Pilot's side of a two-stick transmitter case. Datum: x from the centre line, y up from the grips' tips, z toward the pilot from the joint with the rear shell.

- Stick units at (±39, 63.5): 36 mm faces at z 10.8, screws at (±15, ±16.5) from each centre, in cups with their floors at z 2.6.
- Thumb: 30 N, 31.5 mm from a pivot at z 1; throw 27°.
- Circuit board: front at z 3.2, screws at (±11.6, 53.5) and (±11.6, 80).
- Display: 27 × 13.4 view at y 93, lens 30 × 17. Keys: silicone, 13.4 square at y 43.5, on a web 18.4 square and 0.8 thick that lies against the panel's underside at z 15.3.
- M5 toggles, bodies 5.2 wide, at (±38.3, 101.8) leaning outward 19° and (±53.3, 95.4) leaning 26°. SMA socket, 8 mm hexagon, at y 111.5. All axes at z 0.
- Bottom edge, y 30.6: USB-C plug, 12.35 × 6.5, at z 0; power slider, 5 wide, at z 3.9 to 5.9, travel 1.5.
- Rear shell's screws: (±57, 15), (±63, 37), (±26, 95).
- 5,000 yearly.

Toggles and aerial socket have their axes on the case joint, where half-holes would let them work loose. This shell therefore reaches past the joint in a lug round each one. The holes are whole, and each nut clamps this shell alone. Ribs beside the toggle and socket bodies stop them turning.

ABS with a 2.2 mm wall is moulded in a two-part tool. The five panel holes point five ways, so they are drilled afterwards in a jig: 5.2 mm for the toggles and 6.5 mm for the socket.

Each stick window is 34 mm wide and opens to a 44 mm dish at the face, which gives the thumb room at full throw. Bosses 4.2 mm wide at their ends take the screws of stick units and board, so the thumb load of each stick enters at four points.

Ribs place lens and display in y. Sideways the lens has over 1 mm of play each way, so both are centred on the window as they are taped in. The slider's notch also ends its travel, and a rebate along the joint takes a tongue on the rear shell.

The keys' web reaches down to y 34.3, but the slope inside the panel's lower edge ends at y 34.6 at the panel's underside, and alone would pinch the web by 0.3 mm. A small step there starts the room at y 34.1. That clears the web by 0.2 mm and still leaves a 2 mm wall.

The model, in build123d:

```python
"""Front shell."""

import functools
import math
from build123d import *

SHUT_OFF = 4                        # draft on the walls of openings and notches, where steel shuts on steel
BOARD_T = 1.6
TX_LEAN = 8
TX_WALL, TX_FRONT, TX_REAR = 2.2, 15, 22
OUTLINE = [(0, 32, 0, 39), (10, 32, 8.5, 39.3), (19, 31.2, 19, 39), (27.5, 26.3, 29, 35.5), (36, 16.8, 37.5, 28), (44, 7.7, 44.5, 21.5),
           (51, 2, 50, 17.5), (57.5, 0, 54, 16.3), (63.5, 2.5, 57.5, 17.5), (68.7, 9, 60.3, 21), (72.2, 18.5, 62.3, 27), (73.6, 31, 63.5, 35.5),
           (73.2, 46, 64, 47), (71.2, 62, 63.3, 61), (68.6, 75, 61.8, 73), (66.3, 83.5, 60.3, 81), (64.2, 88, 58.8, 84.6),
           (60, 91, 55.5, 86.8), (51, 95.6, 47.5, 90.3), (38, 101, 36, 94.3), (24, 104.4, 23, 97.3), (12, 105.6, 11.5, 98.6), (0, 106, 0, 99)]
FRONT_ROWS = [(0, 0), (0.2, 0.035), (0.4, 0.115), (0.59, 0.25), (0.76, 0.43), (0.89, 0.63), (0.96, 0.82), (1, 1)]
REAR_ROWS = [(0, 0), (0.22, 0.042), (0.44, 0.084), (0.64, 0.135), (0.8, 0.27), (0.91, 0.5), (0.97, 0.76), (1, 1)]
SOLE = 0.4                          # flat under each grip
PANEL = [(15.3, 30.6), (15.3, 76), (21, 86), (20, 111.5)]
PANEL_TOP, PANEL_BEVEL = 17.5, 2.2
REAR_PANEL = 0.6
GRIP_LINE = [(66.5, 9.5), (63.5, 12), (59.5, 18), (55.8, 27), (54.6, 35), (56, 43), (59.5, 50.5), (61.8, 57), (62.4, 63), (63.2, 67), (65.5, 68.7),
             (68, 69.3)]
GIMBAL_X, GIMBAL_Y, PIVOT_Z = 39, 63.5, 1
WELL_D, DISH_D = 34, 44
DISPLAY_Y, DISPLAY_W, DISPLAY_H = 93, 27, 13.4
LENS_H = 17
KEYS_Y = 43.5
KEYS_W = 14.4
TOGGLES = [(38.3, 101.8, 19), (53.3, 95.4, 26)]         # seat, and lean outward
TOGGLE_PANEL = 2.6
TOGGLE_BUSH = 5
TOGGLE_L, TOGGLE_W, TOGGLE_SEAT_R = 8.2, 5.2, 4.8
SMA_FLATS = 8
SMA_HOLE = 6.5
SMA_LUG = 6.5
SMA_CHEEK_T, SMA_CHEEK_L = 1.9, 3   # two ribs key the socket; the end of one takes the gate
KEY_PLAY = 0.1
CASE_SCREWS = [(57, 15), (63, 37), (26, 95)]
MAIN_Z = 1.6
MAIN_SCREWS = [(11.6, 53.5), (11.6, 80)]
USB_W, USB_H = 9.6, 3.8             # USB-C
USB_GRIP_W, USB_GRIP_H, USB_SUNK = 13, 6.8, 1.1         # a recess for the USB-C plug's 12.35 x 6.5 body
KNOB_TRAVEL = 1.5
SLIDER_W = 5
SLIDER_Z = 3.9
SLIDER_T = 2
CELL_W = 25
CELL_L = 40
CELL_Y = 79
CELL_PLAY, CELL_SEAT_LEAN = 0.3, 30                     # round the cell on the floor of its seat, whose sides lean
BUZZER_Y, GRILLE_D, GRILLE_PITCH = 53.5, 1.8, 3.6
FACE_Z = 9.8
GIMBAL_SCREWS = [(x, y) for x in (-15, 15) for y in (-16.5, 16.5)]
CUP_FLOOR = 1.6
UP = (Align.CENTER, Align.CENTER, Align.MIN)
DOWN = (Align.CENTER, Align.CENTER, Align.MAX)
CUT = Mode.SUBTRACT


def sin(a):
    return math.sin(math.radians(a))


def cos(a):
    return math.cos(math.radians(a))


def tan(a):
    return math.tan(math.radians(a))


def both(points):
    """The points, and their twins on the other side."""
    return [(s * p[0], *p[1:]) for s in (1, -1) for p in points]


def post(at, d, z0, z1, draft=0.0, mode=Mode.ADD):
    """Round posts or holes of diameter d at z0, which narrow toward z1."""
    end = d - 2 * abs(z1 - z0) * math.tan(math.radians(draft))
    low, high = (d, end) if z1 > z0 else (end, d)
    with Locations(*[(x, y, min(z0, z1)) for x, y in at]):
        if draft:
            return Cone(low / 2, high / 2, abs(z1 - z0), align=UP, mode=mode)
        return Cylinder(d / 2, abs(z1 - z0), align=UP, mode=mode)


def block(x0, x1, y0, y1, z0, z1, draft=0.0, r=0.0, mode=Mode.ADD):
    """A block or pocket with that outline at z0, which narrows toward z1."""
    sections = []
    for z, less in ((z0, 0), (z1, abs(z1 - z0) * math.tan(math.radians(draft)))):
        with BuildSketch(Plane(origin=((x0 + x1) / 2, (y0 + y1) / 2, z)), mode=Mode.PRIVATE) as s:
            w, h = abs(x1 - x0) - 2 * less, abs(y1 - y0) - 2 * less
            RectangleRounded(w, h, r - less) if r > less else Rectangle(w, h)
        sections.append(s.sketch)
    if draft and r:
        return loft(sections, ruled=True, mode=mode)
    return extrude(sections[0], abs(z1 - z0), dir=(0, 0, math.copysign(1, z1 - z0)), taper=draft, mode=mode)


def pin(start, way, d, length, mode=Mode.ADD):
    """A plain round along any direction."""
    with Locations(Plane(origin=start, z_dir=way)):
        return Cylinder(d / 2, length, align=UP, mode=mode)


GIMBAL_FACE = PIVOT_Z + FACE_Z
PANEL_UNDER = PANEL_TOP - TX_WALL
MAIN_TOP = MAIN_Z + BOARD_T
CELL_FLOOR = TX_WALL - TX_REAR - REAR_PANEL
GIMBAL_BOSSES = [(s * GIMBAL_X + x, GIMBAL_Y + y) for s in (-1, 1) for x, y in GIMBAL_SCREWS]
ANTENNA_Y = PANEL[-1][1]


def case_line(share, z, inset=0.0, face_inset=0.0):
    """The case's outline at one level, that share of the way from the parting's to the face's."""
    rows = OUTLINE + [(-a, b, -c, d) for a, b, c, d in OUTLINE[-2:0:-1]]
    rim, face, points = [Vector(*r[:2]) for r in rows], [Vector(*r[2:]) for r in rows], []
    for k, p in enumerate(rim):
        along = (rim[(k + 1) % len(rim)] - p).normalized() + (p - rim[k - 1]).normalized()
        inward = Vector(-along.Y, along.X).normalized()
        points.append((p + inward * inset) * (1 - share) + (face[k] + inward * face_inset) * share + Vector(0, 0, z))
    run = [0.0]
    for a, b in zip(rim, rim[1:] + rim[:1]):
        run.append(run[-1] + (b - a).length)
    return Wire(Edge.make_spline(points, periodic=True, parameters=run))


@functools.cache
def case_body(side, wall=0.0):
    """The front (side 1) or rear (side -1) half as one solid; with a wall, the room inside it."""
    rows, depth = (FRONT_ROWS, TX_FRONT) if side > 0 else (REAR_ROWS, TX_REAR)
    return Solid.make_loft([case_line(share, side * z * (depth - wall), wall, 0.35 * wall) for z, share in rows])


@functools.cache
def panel_body(side, wall=0.0):
    """The raised centre panel, and its plainer twin on the back."""
    top = (PANEL_TOP if side > 0 else TX_REAR + REAR_PANEL) - wall
    sections = []
    for z, inset in ((0, wall), (top - 2.5 + 0.4 * wall, wall + 0.5), (top, 0.5 + PANEL_BEVEL + 0.6 * wall)):
        half = [(x - inset, y + inset * (k == 0) - inset * (k == 3)) for k, (x, y) in enumerate(PANEL)]
        with BuildSketch(Plane.XY.offset(side * z), mode=Mode.PRIVATE) as section:
            Polygon(*half, *[(-x, y) for x, y in half[::-1]], align=None)
            fillet(section.vertices(), max(3 - wall, 1))
        sections.append(section.sketch.faces()[0].outer_wire())
    return Solid.make_loft(sections, ruled=True)


def toggle_seats():
    """For each toggle, a plane on its seat, z out of the case."""
    return [Plane(origin=(s * x, y, 0), x_dir=(0, 0, 1), z_dir=(s * sin(a), cos(a), 0)) for s in (-1, 1) for x, y, a in TOGGLES]


def toggle_backs():
    """The flats that the toggles' shoulders bear on, with the core's draft"""
    return [Location(seat) * Pos(TOGGLE_L / 2, 0, -TOGGLE_PANEL) * Rot(0, 0.6, 0) * Pos(-TOGGLE_L / 2, 0, 0) for seat in toggle_seats()]


def cheeks(width, thick, y0, y1, z, draft):
    """Two ribs that key a body of that width against turning, from the parting to z"""
    with BuildPart(mode=Mode.PRIVATE) as ribs:
        for s in (-1, 1):
            block(s * (width / 2 + KEY_PLAY), s * (width / 2 + KEY_PLAY + thick), y0, y1, 0, z, draft)
    return ribs.part


def aerial_cheeks(z, draft):
    return cheeks(SMA_FLATS, SMA_CHEEK_T, ANTENNA_Y - TX_WALL - SMA_CHEEK_L, ANTENNA_Y - 1, z, draft)


def panel_lugs():
    """The front shell reaches past the parting round each toggle and the aerial socket, so that their nuts clamp it alone"""
    with BuildPart(mode=Mode.PRIVATE) as lugs:
        block(-SMA_LUG, SMA_LUG, ANTENNA_Y - TX_WALL, ANTENNA_Y, 0, -SMA_LUG, 0.6)
        block(-SMA_LUG, SMA_LUG, ANTENNA_Y - TX_WALL - 1, ANTENNA_Y + 1, 0, -SMA_LUG, SHUT_OFF, mode=Mode.INTERSECT)
        with Locations(*toggle_seats()):
            Cylinder(TOGGLE_SEAT_R, TOGGLE_PANEL, rotation=(0, 0, 90), align=DOWN)
        with Locations(*toggle_backs()):
            Box(12, 12, 1, align=DOWN, mode=CUT)
        with Locations(*(Location(seat) * Rot(0, -0.6, 0) for seat in toggle_seats())):
            Box(12, 12, 1, align=UP, mode=CUT)
        split(bisect_by=Plane.XY, keep=Keep.BOTTOM)
        add(aerial_cheeks(-SMA_LUG, 0.6))
    return lugs.part


def panel_holes():
    """The holes for the toggles' bushes and the aerial socket: seat, diameter and wall of each."""
    aerial = Plane(origin=(0, ANTENNA_Y, 0), x_dir=(0, 0, 1), z_dir=(0, 1, 0))
    return [*((seat, TOGGLE_BUSH + 0.2, TOGGLE_PANEL) for seat in toggle_seats()), (aerial, SMA_HOLE, TX_WALL)]


def rim_band(outer, inner, z0, z1, short=0.0):
    """A band along the parting, round the grips and up the flanks."""
    with BuildPart(mode=Mode.PRIVATE) as band:
        extrude(Face(case_line(0, z0, outer), [case_line(0, z0, inner)]), z1 - z0, dir=(0, 0, 1))
        block(-PANEL[2][0] - short, PANEL[2][0] + short, 20, 120, z0 - 1, z1 + 1, mode=CUT)
        block(-80, 80, 84 - short, 120, z0 - 1, z1 + 1, mode=CUT)
    return band.part


def rebate():
    return rim_band(1.05, 2.9, -1, 1.4)


@functools.cache
def case_outside(side):
    """A shell's outer form; the front one has the round seats of the toggles."""
    with BuildPart(mode=Mode.PRIVATE) as form:
        add(case_body(side))
        add(panel_body(side))
        if side > 0:
            with Locations(*toggle_seats()):
                Cylinder(TOGGLE_SEAT_R, 4, rotation=(0, 0, 90), align=DOWN)
        split(bisect_by=Plane.XY, keep=Keep.TOP if side > 0 else Keep.BOTTOM)
        if side > 0:
            for x in (-GIMBAL_X, GIMBAL_X):
                with Locations((x, GIMBAL_Y, GIMBAL_FACE + 1)):
                    Cone(WELL_D / 2, DISH_D / 2 + 1.55, TX_FRONT - GIMBAL_FACE, align=UP, mode=CUT)
        split(bisect_by=Plane(origin=(0, SOLE, 0), z_dir=(0, cos(TX_LEAN), sin(TX_LEAN)) if side < 0 else (0, cos(1), -sin(1))))
    return form.part


def grip_lines():
    """The fine groove that runs in from each flank, round the gimbal's dish and down the grip."""
    with BuildPart(mode=Mode.PRIVATE) as lines:
        with BuildSketch(Plane.XY.offset(4)):
            with BuildLine():
                for s in (-1, 1):
                    Spline(*[(s * x, y) for x, y in GRIP_LINE])
            trace(line_width=0.8)
        extrude(amount=TX_FRONT, dir=(0, 0, 1))
        add(case_body(1).translate((0, 0, -0.4)), mode=CUT)
    return lines.part


def rim_holes():
    """The notches for USB-C and the power slider, on the parting. The slider's travel ends on its notch."""
    with BuildPart(mode=Mode.PRIVATE) as holes:
        block(-USB_W / 2, USB_W / 2, PANEL[0][1], 34, -USB_H / 2, USB_H / 2)
        for side in (-1, 1):
            block(-USB_GRIP_W / 2, USB_GRIP_W / 2, 28, PANEL[0][1] + USB_SUNK, 0, side * USB_GRIP_H / 2, SHUT_OFF)
        half = (SLIDER_W + KNOB_TRAVEL) / 2 + (SLIDER_Z + SLIDER_T) * tan(SHUT_OFF)
        block(-half, half, 28, 34, 0, SLIDER_Z + SLIDER_T + 0.2, SHUT_OFF)
    return holes.part


@functools.cache
def case_room(side):
    """The room inside a shell, less what stands in it."""
    with BuildPart(mode=Mode.PRIVATE) as room:
        add(case_body(side, TX_WALL))
        add(panel_body(side, TX_WALL))
        if side > 0:                                    # flats for the shoulders of the toggles and the aerial socket
            with Locations(*toggle_backs()):
                Box(TOGGLE_L + 0.6, TOGGLE_W + 1, 3, align=DOWN)
            block(-5, 5, ANTENNA_Y - 6, ANTENNA_Y - TX_WALL, 0, 4.8)
            half = KEYS_W / 2 + 2.2                     # a step in the panel's lower slope clears the keys' web by 0.2
            block(-half, half, KEYS_Y - half, KEYS_Y, PANEL_UNDER - 1, PANEL_UNDER, 0.6)
        split(bisect_by=Plane.XY, keep=Keep.TOP if side > 0 else Keep.BOTTOM)
        if side > 0:
            with Locations(*(Pos(s * x, y) * Rot(0, 0, -s * a) for s in (-1, 1) for x, y, a in TOGGLES)):
                add(cheeks(TOGGLE_W, 1.3, -TOGGLE_PANEL - 4.5, -1.5, PANEL_TOP, -0.6), mode=CUT)
            add(aerial_cheeks(PANEL_TOP, -0.6), mode=CUT)
            for x in (-GIMBAL_X, GIMBAL_X):
                with Locations((x, GIMBAL_Y, GIMBAL_FACE)):
                    Cone(WELL_D / 2 + 2, DISH_D / 2 + 2.2, 3.2, align=UP, mode=CUT)
            for at, d, z in ((GIMBAL_BOSSES, 4.2, PIVOT_Z + CUP_FLOOR), (both(MAIN_SCREWS), 4.2, MAIN_TOP), (both(CASE_SCREWS), 4.6, 0)):
                post(at, d, z, PANEL_TOP, -0.6, CUT)
                post(at, 1.65 if z else 1.8, z, z + (7.5 if z else 7), 0.5)
            for y in (-1, 1):                           # ribs that place the lens and the display
                block(-10, 10, DISPLAY_Y + y * (LENS_H / 2 + 0.25), DISPLAY_Y + y * (LENS_H / 2 + 1.65), PANEL_UNDER - 3, PANEL_TOP, mode=CUT)
        else:
            post(both(CASE_SCREWS), 7.2, 0, -TX_REAR, -0.6, CUT)
            half = CELL_W / 2 + CELL_PLAY               # the cell's seat widens the panel's trough, so that the pouch lies flat
            block(-half, half, CELL_Y - CELL_L / 2 - CELL_PLAY, PANEL[2][1], CELL_FLOOR, CELL_FLOOR + 2 * REAR_PANEL, -CELL_SEAT_LEAN)
    return room.part


def case_windows(side):
    """What the cavity's steel forms through a shell."""
    with BuildPart(mode=Mode.PRIVATE) as windows:
        if side > 0:
            post(both([(GIMBAL_X, GIMBAL_Y)]), WELL_D + 0.1, GIMBAL_FACE - 0.5, TX_FRONT)
            for y, w, h, bevel in ((DISPLAY_Y, DISPLAY_W, DISPLAY_H, 1.8), (KEYS_Y, KEYS_W, KEYS_W, 1.4)):
                block(-w / 2, w / 2, y - h / 2, y + h / 2, PANEL_UNDER - 0.5, PANEL_UNDER + 0.6, r=0.8)
                block(-w / 2 - bevel, w / 2 + bevel, y - h / 2 - bevel, y + h / 2 + bevel, PANEL_TOP + 0.1, PANEL_UNDER + 0.5,
                      math.degrees(math.atan2(bevel + 0.05, TX_WALL - 0.4)), r=0.8 + bevel)
        else:
            post(both(CASE_SCREWS), 4.8, -2.5, -TX_REAR - 1, -0.6)
            post(both(CASE_SCREWS), 2.5, -3, 0)
            grille = [(0, BUZZER_Y), *((GRILLE_PITCH * cos(a), BUZZER_Y + GRILLE_PITCH * sin(a)) for a in range(0, 360, 60))]
            post(grille, GRILLE_D, TX_WALL - TX_REAR, -TX_REAR - 1, -2)
    return windows.part


@functools.cache
def make_front_shell():
    with BuildPart() as shell:
        add(case_outside(1))
        add(grip_lines(), mode=CUT)
        add(case_room(1), mode=CUT)
        add(case_windows(1), mode=CUT)
        add(panel_lugs())
        for seat, d, wall in panel_holes():
            pin(seat.offset(-wall).origin, seat.z_dir, d, wall + 1, CUT)
        add(rim_holes(), mode=CUT)
        add(rebate(), mode=CUT)                         # takes the rear shell's tongue
    return shell.part


result = make_front_shell()
```
